Cables run from end to end of our ceiling vehicle in an open channel in its top plate. They need a lid that keeps them down, clear of the track above. We build 300 vehicles a year, with one lid each.

The channel is 28 mm wide. With the openings at both ends, where the cables go down through the plate, it is 616 mm long. Measured from its centre, the plate has M3 threads 200 mm each way along it and 18.5 mm to either side. The plate ends 318 mm from the centre.

The track passes 6 mm above the plate, and nothing may touch it, screw heads included. On one side, other screws must stay within reach; their heads begin 25 mm from the channel's centreline.

The lid carries no load. It works in a cleanroom at 20 to 25 °C.

A lid without load under a 6 mm gap can be a flat sheet. It is cut by laser from aluminium 5052-H32, 1.21 mm thick, and anodised black. An M3 button head adds 1.65 mm, so lid and screws stand 2.9 mm high and leave 3.1 mm to the track.

The sheet measures 628 × 48 mm. It overlaps the channel by 10 mm along each side and by 6 mm at each end, so the openings for the cables are covered too. The side overlap has room for the four screw holes of 3.4 mm. Its edge, 24 mm from the centreline, stops 1 mm short of the neighbouring screw heads, which can be reached with the lid on. The corners are rounded to 4 mm.

The part in build123d (millimetres):

```python
"""Channel cover. Its underside is z = 0. x and y count from the top plate's centre; the channel's centre is at y = -145."""

from math import hypot
from build123d import *

def grid(us, vs):
    return [(u, v) for u in us for v in vs]


def both(size):
    return (-size, size)


LID_T = 1.21
CLEAR = {3: 3.4, 4: 4.5, 5: 5.5, 6: 6.6}
CHANNEL_Y = -145
CHANNEL_W = 28
CHANNEL_DROP = (274, 308)
CHANNEL_SCREWS = grid(both(200), [CHANNEL_Y + y for y in both(CHANNEL_W / 2 + 4.5)])
UP = (0, 0, 1)
FAR = (0, 1, 0)
AHEAD = (1, 0, 0)
ADD, CUT, CENTRE = Mode.ADD, Mode.SUBTRACT, [(0, 0)]


def outline(points):
    """A polygon; a third number rounds that corner."""
    with BuildSketch() as sketch:
        Polygon(*[p[:2] for p in points], align=None)
        for u, v, radius in (p for p in points if len(p) > 2 and p[2]):
            fillet(min(sketch.vertices(), key=lambda c: hypot(c.X - u, c.Y - v)), radius)
    return sketch.sketch


def oblong(u0, u1, v0, v1, radius=0):
    return outline([(u0, v0, radius), (u1, v0, radius), (u1, v1, radius), (u0, v1, radius)])


def discs(diameter, points):
    with BuildSketch() as sketch:
        with Locations(*points):
            Circle(diameter / 2)
    return sketch.sketch


def across(axis, at):
    return {"X": Plane.YZ.offset(at), "Y": Plane.XZ.offset(-at), "Z": Plane.XY.offset(at)}[axis]


def pad(sketch, start, end, axis="Z", mode=ADD):
    """Extrudes a sketch between two places on an axis."""
    extrude(across(axis, min(start, end)) * sketch, abs(end - start), dir={"X": AHEAD, "Y": FAR, "Z": UP}[axis], mode=mode)


def pocket(sketch, start, end, axis="Z"):
    pad(sketch, start, end, axis, CUT)


def drill(diameter, start, end, points=CENTRE, axis="Z"):
    pocket(discs(diameter, points), start, end, axis)


with BuildPart() as cover:
    pad(oblong(*both(CHANNEL_DROP[1] + 6), *(CHANNEL_Y + y for y in both(CHANNEL_W / 2 + 10)), 4), 0, LID_T)
    drill(CLEAR[3], 0, LID_T, CHANNEL_SCREWS)

result = cover.part
```
